A shop robot of up to 55 kg drives on two wheels, and this part gives each its grip on smooth, often wet floors. It surrounds a glass-filled nylon rim 28 mm wide and 118 mm across at its middle, from where the rim falls by 1 degree to both sides. The axle runs 65 mm above the floor. A wheel normally carries about 73 N, and up to 270 N when the robot rocks over a crest; the drive peaks at 6 N m and turns at 45 rpm. It must not creep on the rim. 2,000 are needed a year.

The axle height fixes 130 mm outside, which leaves 6 mm of tread over the rim. I mould it in TPU directly over the hub: that bonds it all round and needs no assembly. At 6 N m the joint sees 6,000/59 = 102 N over some 10,000 mm², about 0.01 MPa, so creep is no worry.

The mould's halves shut on the rim's side faces, and the tread falls slightly from its middle to both sides, so each half releases. The shoulders drop to 126 mm across.

Sixteen grooves a side, 4 mm wide and about 1.6 mm deep, give water somewhere to go. They run in from the shoulders and stop 2 mm short of the middle, so they draw with the mould. The two rows are staggered by 11 degrees, so that a groove on one side meets solid tread on the other and the wheel runs evenly.

The part in build123d (millimetres):

```python
"""Tyre."""

import math
from build123d import *

DRAFT = 1


def polar(r, angle):
    return r * math.cos(math.radians(angle)), r * math.sin(math.radians(angle))


WHEEL_D = 130
WHEEL_W = 28
RIM_D = 118
CUT = Mode.SUBTRACT
MIDDLE = ((0, 0),)


def slope(angle):
    return math.tan(math.radians(angle))


def level(z):
    return Plane.XY.offset(z)


def rect(plane, w, h, r=0, at=MIDDLE, turn=0):
    with BuildSketch(plane) as sketch:
        with Locations(*at):
            RectangleRounded(w, h, r, rotation=turn) if r else Rectangle(w, h, rotation=turn)
    return sketch.sketch


def outline(plane, points, r=0):
    area = sum(x0 * y1 - x1 * y0 for (x0, y0), (x1, y1) in zip(points, [*points[1:], points[0]]))
    with BuildSketch(plane) as sketch:
        Polygon(*(points if area > 0 else points[::-1]), align=None)
        if r:
            fillet(sketch.vertices(), r)
    return sketch.sketch


def profile(*points):
    """Half a section (radius, z), to revolve about z."""
    return outline(Plane.XZ, points)


def rim_line(r, half):
    """A face of the rim, crowned for draft."""
    return [(r - half * slope(DRAFT), -half), (r, 0), (r - half * slope(DRAFT), half)]


half, r = WHEEL_W / 2, WHEEL_D / 2
with BuildPart() as tyre:
    revolve(profile(*rim_line(RIM_D / 2, half), (r - 2, half), (r - 0.2, half - 3), (r, 0), (r - 0.2, 3 - half), (r - 2, -half)), Axis.Z)
    for s in (1, -1):  # tread grooves, staggered
        for k in range(16):
            a = 22.5 * k + 5.5 * s
            extrude(rect(level(s * half), 3.6, 4, at=[polar(r, a)], turn=a), amount=s * (2 - half), taper=DRAFT, mode=CUT)

result = tyre.part
```
